This strip is the whole hinge of a robotic thumb: it bends 85° at each grasp and carries up to 50 N pressing the thumb towards its mount. With the hinge line as datum (x along it, z towards the thumb), the mount leaves 1.2 mm for it back to z -16.1 between x -20.6 and 21.6, with 5.2 mm studs at x -13.6 and 10.5, z -12.3, and a 3.6 mm stud at x 0, z -17.2; the thumb has a seat to z 13.7 under a screwed clamp 29 mm wide, which leaves 1.2 mm too, 6 mm studs at x ±9, z 9.2, and a 3.6 mm stud at x 0, z 6.2. Both sides have a groove 1.2 mm wide and 1.7 mm deep at 5.2 mm from the line, at least 29.4 mm long, the thumb's broken by 3.6 mm in the middle, and their edges start 1.4 and 1.2 mm from the line. Yearly quantity: 150, indoors.

Width keeps the thumb from twisting, so the strip is 40 mm along the hinge and 29.5 mm across it. I mould it flat in TPU, which leaves no layer joints in the bend.

At the full 1.2 mm such a wide strip would resist the motor; moulded flat, it helps the return spring. A groove 2.6 mm wide and 0.4 mm deep along the hinge leaves 0.8 mm. Stiffness goes with thickness cubed, so the neck keeps (0.8 / 1.2)³ = 30% of it. Under 50 N the neck sees 50 / (40 x 0.8) = 1.6 MPa, which is low for TPU.

Ribs 29 mm long and 1.4 mm wide press into the 1.2 mm grooves and take the force across the hinge. The thumb's rib is parted in the middle round the spring stud. The holes for the four screw studs and that spring stud are 0.2 mm undersize and grip them. A notch in the rear edge clears the mount's spring stud.

CAD program (FreeCAD, mm):

```python
"""Thumb ligament."""

import FreeCAD as App
import Part
from FreeCAD import Vector

FIT = 0.2  # room between printed pieces
TIGHT = 0.2  # how much a ligament is squeezed by its grooves, studs, mount and clamp
LIG_T = 1.2
FACE = LIG_T / 2
RIB_AT, RIB_W, RIB_H, BEAD_W = 5.2, 1.4, 1.5, 1
HINGE_RIB_H = 2.8
POST_AT = 17.2
HOOK_D = 3.6
STUD_D, INSERT_STUD_D = 5.2, 6  # stand through the ligament round each screw and insert
THUMB_LIG = (40, 16, 13.5)  # along the hinge, from the hinge into the mount, from the hinge onto the thumb
THUMB_CLAMP_W = 29
THUMB_CLAMP_SCREWS = [(-9, 9.2), (9, 9.2)]
MOUNT_SCREWS = [(-13.6, -12.3), (10.5, -12.3)]
THUMB_NECK = (2.6, 0.4)  # width and depth of a groove along the hinge, which lets the wide ligament bend easily
THUMB_HOOK_AT = 6.2


def slab(x0, x1, y0, y1, z0, z1):
    return Part.makeBox(x1 - x0, y1 - y0, z1 - z0, Vector(x0, y0, z0))


def upright(x, z, y0, y1, d):
    """A boss or a hole along y."""
    return Part.makeCylinder(d / 2, y1 - y0, Vector(x, y0, z), Vector(0, 1, 0))


def rib(z, width):
    """A ligament's key rib with the bead behind it that the mount or the clamp squeezes."""
    x = -width / 2
    r, b = RIB_W / 2, BEAD_W / 2
    tip = -FACE - RIB_H
    start, end = Vector(x, tip + r, z - r), Vector(x, tip + r, z + r)
    nose = Part.Arc(start, Vector(x, tip, z), end).toShape()
    sides = Part.makePolygon([
        end,
        Vector(x, 0, z + r),
        Vector(x, 0, z + b),
        Vector(x, FACE + TIGHT, z + b),
        Vector(x, FACE + TIGHT, z - b),
        Vector(x, 0, z - b),
        Vector(x, 0, z - r),
        start,
    ])
    return Part.Face(Part.Wire([nose] + sides.Edges)).extrude(Vector(width, 0, 0))


def key_gap(z, room, width):
    """The middle of a key rib, cut away where the thumb's spring stud stands."""
    return slab(-width / 2 - room, width / 2 + room, -FACE - 2 * RIB_H, -FACE, z - RIB_W, z + RIB_W)


def neck(length):
    """The round-edged groove along the hinge."""
    width, r = THUMB_NECK
    x, z = -length, width / 2 - r
    a, b = Vector(x, -FACE - r, -z), Vector(x, -FACE - r, z)
    c, d = Vector(x, -FACE + r, z), Vector(x, -FACE + r, -z)
    outline = Part.Wire([
        Part.LineSegment(a, b).toShape(),
        Part.Arc(b, Vector(x, -FACE, width / 2), c).toShape(),
        Part.LineSegment(c, d).toShape(),
        Part.Arc(d, Vector(x, -FACE, -width / 2), a).toShape(),
    ])
    return Part.Face(outline).extrude(Vector(2 * length, 0, 0))


def make_thumb_ligament():
    length, before, after = THUMB_LIG
    strip = slab(0.5 - length / 2, 0.5 + length / 2, -FACE, FACE, -before, after)
    holes = [upright(x, z, -LIG_T, LIG_T, STUD_D - TIGHT) for x, z in MOUNT_SCREWS]
    holes += [upright(x, z, -LIG_T, LIG_T, INSERT_STUD_D - TIGHT) for x, z in THUMB_CLAMP_SCREWS]
    holes.append(upright(0, -POST_AT, -LIG_T, LIG_T, HOOK_D + FIT))
    strip = strip.cut(holes)
    strip = strip.multiFuse([rib(way * RIB_AT, THUMB_CLAMP_W) for way in (-1, 1)]).removeSplitter()
    strip = strip.cut(key_gap(RIB_AT, FIT, HOOK_D))
    strip = strip.cut(upright(0, THUMB_HOOK_AT, -HINGE_RIB_H, LIG_T, HOOK_D - TIGHT))
    return strip.cut(neck(length)).removeSplitter()


result = make_thumb_ligament()
Part.show(result)
```
